When a robot's elbow overruns its lower end, its housing strikes this part on the lower arm. Datum: centre of the seat; u toward the housing, v up the arm, h out of the seat.

- Seat: flat, with a lug's wall at u −17 mm, 27 mm high, to push against.
- Fastener: M8 cap screw at v +8 mm, with a steel sleeve 12 mm in diameter and 5 mm long, and a washer 16 × 1.6 mm.
- The housing's flat flank arrives at u 17 mm, leaning 7° toward the lug at the top. It covers h 15 mm and above, and must pass over the screw's head.
- Above the seat, at v 24 to 51 mm, a cast boss of the arm reaches u 7 mm and h 17 mm, in the flank's way.
- One crash brings 71 J. The force must stay below 25 kN.
- It must spring back and serve again.
- Dust and weld spatter; 300 a year.

To take 71 J below 25 kN and recover, the block needs a long stroke in a tough elastomer. Polyurethane of 60 Shore D gives, by estimate, 10 mm at 15 kN: ½ × 15 kN × 10 mm = 75 J. That is still to be tested.

With the boss above the seat at h 17 mm there is no stroke to spare: 71 J needs 9.7 mm, but after about 9.6 mm the flank strikes the boss. The arm's designer is therefore asked to lower it by 3 mm, to h 14 mm, so that the flank passes over it. The stroke can then reach 11 mm, where the housing's cable tube meets the arm's edge, and the block takes ½ × 16.5 kN × 11 mm = 91 J. The block must not be fitted to an arm with the higher boss.

The block is 34 mm long in the direction of the blow, 40 mm wide and 27 mm high, as high as the lug behind it. Its front face leans 7°, so the flank lands flat and not on an edge.

A counterbore, 17 mm wide and 22 mm deep, leaves a 5 mm web, exactly the sleeve's length. The screw therefore clamps on steel, and its head ends at 5 + 1.6 + 8 = 14.6 mm, just under the flank. The block is milled from sheet, since a mould would not pay at this number.

The part in CadQuery (millimetres):

```python
"""Bumper."""

import math
import cadquery as cq

BUMPER = (34, 40, 27)
BUMPER_SLANT = 7

BUMPER_BORE = (12, 17, 22)  # the housing's flank passes over the screw's head

u, v, slant = BUMPER[0] / 2, BUMPER[1] / 2, BUMPER[1] / 2 * math.tan(math.radians(BUMPER_SLANT))

bumper = (
    cq.Workplane("XY")
    .polyline([(-u, -v), (u + slant, -v), (u - slant, v), (-u, v)])
    .close()
    .extrude(BUMPER[2])
    .edges("|Z")
    .fillet(4)
    .faces(">Z")
    .workplane(origin=(0, 8, BUMPER[2]))
    .cboreHole(*BUMPER_BORE)
)

result = bumper
```
